The crawler of a soil testing rig carries its deck on steel posts. This piece joins the two front posts and gives the deck its front seat. The datum is the midpoint between the posts, level with their tops.

- Posts: 40 mm square steel tube, centred 105 mm to the left and right.
- Deck: a 35 mm wide cross tube lies on top, running left to right over both posts. M10 bolts come down through it 60 mm to the left and right, with their nuts below this piece.
- Load while driving: up to 2 kN downwards from the tube.
- Load on the jacks: the 128 kg crawler hangs from four such bolts, so each pulls up with 314 N.
- Mud and rain.
- 60 a year.

The downward load goes from the deck tube straight into the posts, so the case to size for is the crawler hanging from the bolts. A flat plate does it: S235, 8 mm thick, laser cut to 60 x 270 mm and welded to the post tops.

Each bolt sits 25 mm inside a post's inner face, so it bends the plate by 314 x 0.025 = 7.9 N m. Across the hole, (60 - 11) x 8² / 6 = 523 mm³ is left, which gives 15 MPa. That leaves plenty for bumps.

The plate stands 10 mm past the posts at its ends and along both sides, which makes room for a fillet weld all round. The two holes are 11 mm, so that the deck's bolts still enter after the frame has moved in welding. The corners are rounded to 5 mm.

CAD program (FreeCAD, mm):

```python
"""Front bearer."""

import FreeCAD as App
import Part
from FreeCAD import Vector

SIDES = (-1, 1)  # right, left

post_xs = (-20, -480, -850)
deck_bolts = [(x, s * 60) for x in post_xs[:2] for s in SIDES]


def bore(d, low, high, spots):
    return [Part.makeCylinder(d / 2, high - low, Vector(x, y, low)) for x, y in spots]


part = Part.makeBox(60, 270, 8, Vector(-30, -135, 0))
part = part.makeFillet(5, [e for e in part.Edges if e.BoundBox.ZLength > 7])
part = part.cut(bore(11, 0, 8, [(0, y) for _, y in deck_bolts[:2]]))

result = part
Part.show(result)
```
